The fork carries a tilting camera ahead of a sewer crawler and rolls with it. It houses the sealed tilt drive. Datum: the tilt axis on the centreline; y to the rear, z up, x left.

- Roll spigot: flange 44 x 3, flush at y 69; four M3 at (±6, ±16.4); lead through the middle.
- Camera: 36.6 wide, swings ±90 degrees, reaches 24.8 rearward and 32.7 forward; its face is 23 from the axis.
- Tilt shaft: 8 mm, a bearing 12 x 2.5 each side, outer faces at x ±25.5, sealed toward the camera.
- Left gears: axes 16.25, 30.75 and 44 from the datum, rising 7 degrees; two 3 mm pins, then two bearings 9 x 4.
- Motor bracket: on a face at x 15; M2.5 at (34.5, 8), (52, 8.3); 3 mm dowels at (43.7, -8.5), (52, 3.9).
- Right board: 42 x 24, at x -24.2; M2 at (21, ±8.5).
- Covers 3 thick, screw heads 2.1; all within 41.5 of the roll axis.
- Knocks: 0.8 N m roll, 0.4 tilt. Gas at 0.5 bar. 120 a year.

One milled piece of 6061 keeps the bearings, the gear axes and the spigot's seat true to each other and leaves no joint between arms and root to leak. It is anodised.

The arms are 11 mm thick with 38 mm between them, so the camera has 0.7 mm at each side. The crown starts at y 26, 1.2 mm behind the camera's swing. Each arm's nose is round, of 22 mm radius, and stays behind the camera's face at every tilt.

Both arms are pocketed 4.5 mm deep from outside, the left for gears and the right for the board. An O-ring groove round each pocket seals its cover. The 6.5 mm left behind the pocket holds the bearing and a closed O-ring groove for the shaft.

From the right a window goes through to x 15, so motor and bracket enter there. The web left opposite is 10.5 mm thick and takes both bearings of the last gear.

With covers and screw heads the head turns within 40.4 mm.

The part in CadQuery (millimetres):

```python
"""Fork."""

from math import cos, radians, sin, sqrt, tan
import cadquery as cq

SIDES = (1, -1)  # left, right
LEAD = 0.3  # lead-in of bores and shaft ends
BEARING_PRESS, PIN_PRESS = 0.01, 0.03  # interference in aluminium; the bearings are thin, and lie between shoulders
PITCH = {1.6: 0.35, 2: 0.4, 2.5: 0.45, 3: 0.5, 4: 0.7, 5: 0.8, 6: 1}
GROOVE_W = 2
GROOVE_DEPTH = 1.15
SHAFT_GLAND = 2.5  # over the shaft, held to 0.03, for the greased O-rings of the head's slow joints: squeezed 17%
DOWEL = (3, 8)
DOWEL_PLAY = 0.02
RING_RELIEF = 0.3
SPIGOT_FLANGE_D = 44
SPIGOT_FLANGE_T = 3
SPIGOT_SEAL_D = 20
SPIGOT_SCREWS = [(s * 6, e * 16.4) for s in SIDES for e in SIDES]
FINE_M = 0.5
FORK_ROOT, FORK_HALF, FORK_R, NOSE_Y, ARM_X, BLOCK_Y = 69, 30, 22, 3, 19, 26
CROWN_TOP, CROWN_R = 27, 50
COVER_SCREW_R = 18.5
COVER_SCREW_PITCH = 28
COVER_SCREWS = [(NOSE_Y + k * COVER_SCREW_PITCH, s * COVER_SCREW_R) for k in range(3) for s in SIDES] + [(NOSE_Y - COVER_SCREW_R, 0)]
POCKET_R, POCKET_END, POCKET_X, POCKET_CORNER, COVER_SEAL_OFFSET = 13.5, 63.8, 25.5, 5, 1.8
WINDOW_Y, WEB_X, RECESS_X, RECESS_Y, WIRE_WAY = 28, 15, 24.2, 7.5, 14
TRUNNION_BEARING, TRUNNION_SHOULDER, TRUNNION_PASSAGE = (8, 12, 2.5), 10.7, 8.3  # open MR128
TRUNNION_GLAND, TRUNNION_GLAND_X = (8 + SHAFT_GLAND, GROOVE_W), 19.9  # a groove with both its walls in the arm
TILT_Z = (36, 29, 29, 24)
TILT_LINE = 7
TILT_IDLER_BEARING = (3, 7, 3)
TILT_PIN_HOLE = 4.5
TILT_BEARING = (4, 9, 4)
TILT_SHOULDER = 7.8
TILT_BRACKET_SCREWS, TILT_DOWELS = [(34.5, 8), (52, 8.3)], [(43.7, -8.5), (52, 3.9)]
LAMP_ROOM_R = 2.5
FORK_BOARD_Y = 29
FORK_BOARD_HOLES = [(-8, s * 8.5) for s in SIDES]


def polar(radius, angle):
    return radius * cos(radians(angle)), radius * sin(radians(angle))


TILT_GEARS = [polar(FINE_M * sum(a + b for a, b in zip(TILT_Z[:k], TILT_Z[1:])) / 2, TILT_LINE) for k in range(4)]  # y, z


def spun(*points):
    return cq.Workplane("XZ").polyline(points).close().revolve(360, (0, 0), (0, 1)).val()


def point_of(d):
    return d / 2 * tan(radians(20))


def seat(d, depth, lead=LEAD):
    """A flat-bottomed bore with a lead-in."""
    return spun((0, 0), (d / 2 + lead, 0), (d / 2, -lead), (d / 2, -depth), (0, -depth))


def housing_bore(bearing):
    return bearing[1] - BEARING_PRESS


def bearing_seat(bearing, count=1):
    return seat(housing_bore(bearing), count * bearing[2])


def drilled(d, depth):
    return spun((0, 0), (d / 2, 0), (d / 2, -depth), (0, -depth - point_of(d)))


def tap_drill(d, depth):
    """Diameter and depth of the hole under a blind thread."""
    pitch = PITCH[d]
    return d - pitch, depth + 1.6 * pitch


def tapped(d, depth):
    core, deep = tap_drill(d, depth)
    return spun((0, 0), (d / 2, 0), (d / 2, -depth), (core / 2, -depth), (core / 2, -deep), (0, -deep - point_of(core)))


THREAD = dict(spigot=5.9, cover=5.8, board=3.1)  # depths


def side(x):
    """The workplane (y, z) at that x, facing outward."""
    return cq.Workplane(cq.Plane(origin=(x, 0, 0), xDir=(0, 1, 0), normal=(x, 0, 0)))


def root(y):
    """The workplane across the fork at that y, facing the root."""
    return cq.Workplane(cq.Plane(origin=(0, y, 0), xDir=(1, 0, 0), normal=(0, 1, 0)))


def placed(tool, plane, points=((0, 0),)):
    """The tool at each of the points of a workplane."""
    return plane.pushPoints(list(points)).eachpoint(lambda loc: tool.moved(loc), True)


def arm_pocket(plane, out=0):
    """The pocket's outline: round at the nose, square with rounded corners at the root."""
    radius, end, corner = POCKET_R + out, POCKET_END + out, POCKET_CORNER + out
    return (
        plane.moveTo(NOSE_Y, radius)
        .threePointArc((NOSE_Y - radius, 0), (NOSE_Y, -radius))
        .lineTo(end - corner, -radius)
        .tangentArcPoint((end, corner - radius), relative=False)
        .lineTo(end, radius - corner)
        .tangentArcPoint((end - corner, radius), relative=False)
        .close()
    )


def rounded_box(x0, x1, y0, y1, half_z, radius):
    return (
        cq.Workplane("XY")
        .box(x1 - x0, y1 - y0, 2 * half_z, centered=(False, False, True))
        .edges("|X")
        .fillet(radius)
        .translate((x0, y0, 0))
    )


FORK_BOARD_SCREWS = [(FORK_BOARD_Y + u, -v) for u, v in FORK_BOARD_HOLES]

# An arm's shape seen from the side: round at the nose, square at the root
arms = (
    cq.Workplane("YZ")
    .moveTo(NOSE_Y, FORK_R)
    .threePointArc((NOSE_Y - FORK_R, 0), (NOSE_Y, -FORK_R))
    .lineTo(FORK_ROOT, -FORK_R)
    .lineTo(FORK_ROOT, FORK_R)
    .close()
    .extrude(FORK_HALF, both=True)
)

# The block between the arms, seen from ahead: (x, z)
crown_edge = CROWN_TOP - CROWN_R + sqrt(CROWN_R**2 - ARM_X**2)
crown = (
    cq.Workplane("XZ", origin=(0, FORK_ROOT, 0))
    .moveTo(-ARM_X, crown_edge)
    .threePointArc((0, CROWN_TOP), (ARM_X, crown_edge))
    .lineTo(ARM_X, -crown_edge)
    .threePointArc((0, -CROWN_TOP), (-ARM_X, -crown_edge))
    .close()
    .extrude(FORK_ROOT - BLOCK_Y)
)
gap = cq.Workplane("XZ", origin=(0, BLOCK_Y, 0)).rect(2 * ARM_X, 2 * CROWN_TOP).extrude(BLOCK_Y + FORK_R)
fork = arms.union(crown).cut(gap)

for s in SIDES:
    fork = fork.cut(arm_pocket(side(s * FORK_HALF)).extrude(POCKET_X - FORK_HALF))
    # The O-ring groove round the edge of the pocket
    groove = arm_pocket(side(s * FORK_HALF), COVER_SEAL_OFFSET + GROOVE_W / 2)
    groove = arm_pocket(groove, COVER_SEAL_OFFSET - GROOVE_W / 2).extrude(-GROOVE_DEPTH)
    fork = fork.cut(groove)
    fork = fork.cut(placed(tapped(2.5, THREAD["cover"]), side(s * FORK_HALF), COVER_SCREWS))
    fork = fork.cut(placed(bearing_seat(TRUNNION_BEARING), side(s * POCKET_X)))
    fork = (
        fork.copyWorkplane(side(s * POCKET_X))
        .pushPoints([(0, 0)])
        .cboreHole(TRUNNION_PASSAGE, TRUNNION_SHOULDER, TRUNNION_BEARING[2] + RING_RELIEF, POCKET_X - ARM_X)
    )
    fork = fork.cut(side(s * TRUNNION_GLAND_X).circle(TRUNNION_GLAND[0] / 2).extrude(TRUNNION_GLAND[1]))

# Right side: the motor's room and the board's recess
fork = fork.cut(rounded_box(-FORK_HALF, WEB_X, WINDOW_Y, POCKET_END, POCKET_R, POCKET_CORNER))
fork = fork.cut(rounded_box(-POCKET_X, -RECESS_X, RECESS_Y, POCKET_END - POCKET_CORNER, POCKET_R - 1, LAMP_ROOM_R))
fork = fork.cut(placed(tapped(2, THREAD["board"]), side(-RECESS_X), FORK_BOARD_SCREWS))

# Left side: the gear train
fork = fork.cut(placed(drilled(TILT_IDLER_BEARING[0] - PIN_PRESS, TILT_PIN_HOLE), side(POCKET_X), TILT_GEARS[1:3]))
fork = fork.cut(placed(bearing_seat(TILT_BEARING, 2), side(POCKET_X), TILT_GEARS[3:]))
fork = (
    fork.copyWorkplane(side(POCKET_X))
    .pushPoints(TILT_GEARS[3:])
    .hole(TILT_SHOULDER, POCKET_X - WEB_X)
    .copyWorkplane(side(POCKET_X))
    .pushPoints(TILT_BRACKET_SCREWS)
    .hole(2.5, POCKET_X - WEB_X)  # M2.5
    .copyWorkplane(side(POCKET_X))
    .pushPoints(TILT_DOWELS)
    .hole(DOWEL[0] + DOWEL_PLAY, POCKET_X - WEB_X)
)

# Root: the spigot's recess
floor = FORK_ROOT - SPIGOT_FLANGE_T
fork = fork.cut(placed(seat(SPIGOT_FLANGE_D, SPIGOT_FLANGE_T), root(FORK_ROOT)))
fork = fork.cut(root(FORK_ROOT).circle(WIRE_WAY / 2).extrude(-(FORK_ROOT - POCKET_END + 1)))
fork = fork.cut(
    root(floor)
    .circle((SPIGOT_SEAL_D + GROOVE_W) / 2)
    .circle((SPIGOT_SEAL_D - GROOVE_W) / 2)
    .extrude(-GROOVE_DEPTH)
)
fork = fork.cut(placed(tapped(3, THREAD["spigot"]), root(floor), SPIGOT_SCREWS))

result = fork
```
